Both ends of a wall lamp's hollow pivot pin are open for feeding wires, and must be closed by something that looks at home on a traditional lamp. The pin's ends are threaded M10 x 0.5 and stand 3.6 mm out of flat brass faces, around an 11 mm bore that should be hidden. A fitter tightens the closure with an ordinary spanner and may need to take it off again. It carries no load. Two go on each lamp, so 4,000 a year, used indoors in plain view.

This is a decorative nut, so it is turned from hexagon bar in free-cutting brass C360. The bar is 14.29 mm across flats, which fits a 9/16 in spanner, and its flats need no cutting.

The thread is 4.4 mm deep and the drilling 5.2, so the 3.6 mm stud never bottoms and the cap closes on its face. A 14 mm round collar at the foot covers the 11 mm bore and keeps the hexagon's corners off the visible surface beneath.

Above the hexagon a neck leads to an acorn knob, 14 mm high in all. The neck's narrowest point, 9.2 mm across, lies 2.3 mm above the full-width end of the drilling. The point of a 118° drill runs 2.9 mm on and so passes it, but is only 1.9 mm wide there. The neck's cove and the shoulder below it have a 0.7 mm radius, which a round-nosed tool can reach.

CAD program (OpenSCAD, mm):

```openscad
// Cap.

$fn = 96;

HEX_AF = 14.287;
HEX_LOW = 1;
HEX_HIGH = 5;
HEX_CHAMFER = 0.8;
COLLAR_D = 14;
CAP_H = 14;
// the pivot pin's thread, and the drilling's diameter and depth
ACORN_D = 10;
ACORN_CORE = 9.5;
ACORN_DRILL = 5.2;
CAP_TAP = 4.4;
eps = 0.01;

function unit(v) = v / norm(v);

// arc of the given radius that rounds the corner p between its neighbours a and b
function fillet(a, p, b, radius) =
    let (
        u = unit(a - p),
        v = unit(b - p),
        half = acos(u * v) / 2,
        centre = p + unit(u + v) * radius / sin(half),
        start = p + u * radius / tan(half) - centre,
        from = atan2(start.y, start.x),
        sweep = sign(cross(v, u)) * (180 - 2 * half),
        steps = ceil($fn * abs(sweep) / 360)
    )
    [for (i = [0:steps]) centre + radius * [cos(from + sweep * i / steps), sin(from + sweep * i / steps)]];

// polygon points from a list of [x, y, fillet radius]
function rounded(corners) =
    let (n = len(corners), points = [for (c = corners) [c[0], c[1]]])
    [
        for (i = [0:n - 1])
            each corners[i][2] > 0
                ? fillet(points[(i + n - 1) % n], points[i], points[(i + 1) % n], corners[i][2])
                : [points[i]]
    ];

module cap_turning() {
    collar = COLLAR_D / 2;
    corner = 8.4;
    rotate_extrude()
        polygon(rounded([
            [0, 0, 0],
            [collar, 0, 0],
            [collar, HEX_LOW, 0],
            [corner, HEX_LOW + HEX_CHAMFER, 0],
            [corner, HEX_HIGH - HEX_CHAMFER, 0],
            [collar, HEX_HIGH, 0],
            [5.4, HEX_HIGH, 0],
            [5.4, 6.4, 0.7],
            [4.3, 7.5, 0.7],
            [6.9, 10, 1.5],
            [2.6, 12.4, 1.5],
            [0.9, CAP_H, 1.5],
            [0, CAP_H, 0]
        ]));
}

module acorn() {
    intersection() {
        cap_turning();
        cylinder(d = HEX_AF / cos(30), h = CAP_H, $fn = 6);
    }
}

module cap() {
    difference() {
        acorn();
        translate([0, 0, -eps])
            cylinder(d = ACORN_D, h = CAP_TAP + eps);
        translate([0, 0, -eps])
            cylinder(d = ACORN_CORE, h = ACORN_DRILL + eps);
    }
}

cap();
```
